Ten of these are needed a year, two for each field robot, one on each hand. The part joins the front of a square leg sleeve to the frame. Datum: sleeve axis and underside of the frame's sill; x toward the wheel, h up.

- Sleeve: 40 mm wide, stainless, up to h 198. A leg frame stands 3.04 mm in front of it.
- Side frame's edge: x 115. The leg frame's foot bar is 16 mm high there.
- The leg frame's diagonal has its outer edge at x 92 at h 0, leaning inward by 29 degrees.
- M5 screws go through the leg frame at (0, 108) and (0, 150) into the sleeve, and at (26.5, 108) and (79, 8) beside it.
- A stiffening bar meets the sleeve's inner side, x -20, from h 171 to 202.
- Load: 600 N sideways or 513 N fore and aft at the ground, 650 mm below.
- Mud and water.

The space between sleeve and leg frame is 3.04 mm, so a flat sheet of that thickness fills it and all three clamp up solid. It is laser cut from 304, like the parts it is welded to.

The plate covers the sleeve's full width from the sill to h 198, so nearly all of the stiffening bar's end can be welded to its edge. Its outer edge follows the diagonal and stays hidden behind it. It runs into the sleeve's side at h 130 with a 20 mm radius, which avoids a sharp change in stiffness. At the foot a 16 mm high toe reaches x 115 and is welded to the side frame.

The two holes over the sleeve are drilled and tapped M5 together with it after welding, so the threads run in line. The two beside it are 5.5 mm, for weld nuts behind. A 5 mm hole at h 10 locates the plate in the welding jig. Turned over, it fits the other side.

CAD program (OpenSCAD, mm):

```openscad
// Gusset. It runs up to the sleeve's top, where the diagonal bar meets it.

$fn = 96;

T = 3.04;  // sheet of the box and the frames
M5_CLEAR = 5.5;
DECK = 930;
FRAME_H = 430;
UPRIGHT_IN = 365;
LEG_LEAN = 29;
LEG_TIP_X = 95;
LEG_BAR_W = 18;
RUNGS = [-116, -219, -322];
LEG_FOOT_BAR = 16;
LOW_NODES = [RUNGS[2], LEG_FOOT_BAR / 2 - FRAME_H];

// Middle of the leg frame's diagonal at height h. Here h is taken from FRAME_H above the sill's underside,
// and x from the robot's middle, POST_X inward of the sleeve's axis.
function diagonal(h) = LEG_TIP_X - h * tan(LEG_LEAN);

SILL_Z = DECK - FRAME_H;
SLEEVE = 40;
POST_X = 250;
FRONT_SLEEVE_Z = [368, 698];
JIG_HOLE = 5;
JIG_H = 10;
SLEEVE_SCREWS = [[POST_X, RUNGS[2]], [POST_X, -280]];  // the upper one where the diagonal crosses the sleeve
GUSSET_SCREWS = [[diagonal(RUNGS[2]) + 3, RUNGS[2]], [diagonal(LOW_NODES[1]), LOW_NODES[1]]];

function shifted(points, by) = [for (p = points) p + by];

function arc(centre, r, from, to, steps = 24) =
    [for (i = [0:steps]) let (a = from + (to - from) * i / steps) centre + r * [cos(a), sin(a)]];

module holes(d, points) {
    for (p = points) translate(p) circle(d = d);
}

// It follows the diagonal's outer edge.
function gusset_edge(h) = diagonal(h - FRAME_H) + LEG_BAR_W / 2 - POST_X;

side = SLEEVE / 2;
top = FRONT_SLEEVE_Z[1] - SILL_Z;
neck = (gusset_edge(0) - side) / tan(LEG_LEAN);
toe = UPRIGHT_IN - POST_X;
toe_h = LEG_FOOT_BAR;
toe_blend = 4;
neck_blend = 20;
tapped_holes = shifted(SLEEVE_SCREWS, [-POST_X, FRAME_H]);
clear_holes = shifted(GUSSET_SCREWS, [-POST_X, FRAME_H]);

module gusset_outline() {
    polygon(concat(
        [[-side, 0], [toe, 0], [toe, toe_h]],
        arc([gusset_edge(toe_h) + toe_blend * tan((90 - LEG_LEAN) / 2), toe_h + toe_blend],
            toe_blend, 270, 180 + LEG_LEAN),
        arc([side + neck_blend, neck + neck_blend * tan(LEG_LEAN / 2)],
            neck_blend, 180 + LEG_LEAN, 180),
        [[side, top], [-side, top]]
    ));
}

linear_extrude(T)
    difference() {
        gusset_outline();
        holes(5, tapped_holes);
        holes(M5_CLEAR, clear_holes);
        holes(JIG_HOLE, [[0, JIG_H]]);
    }
```
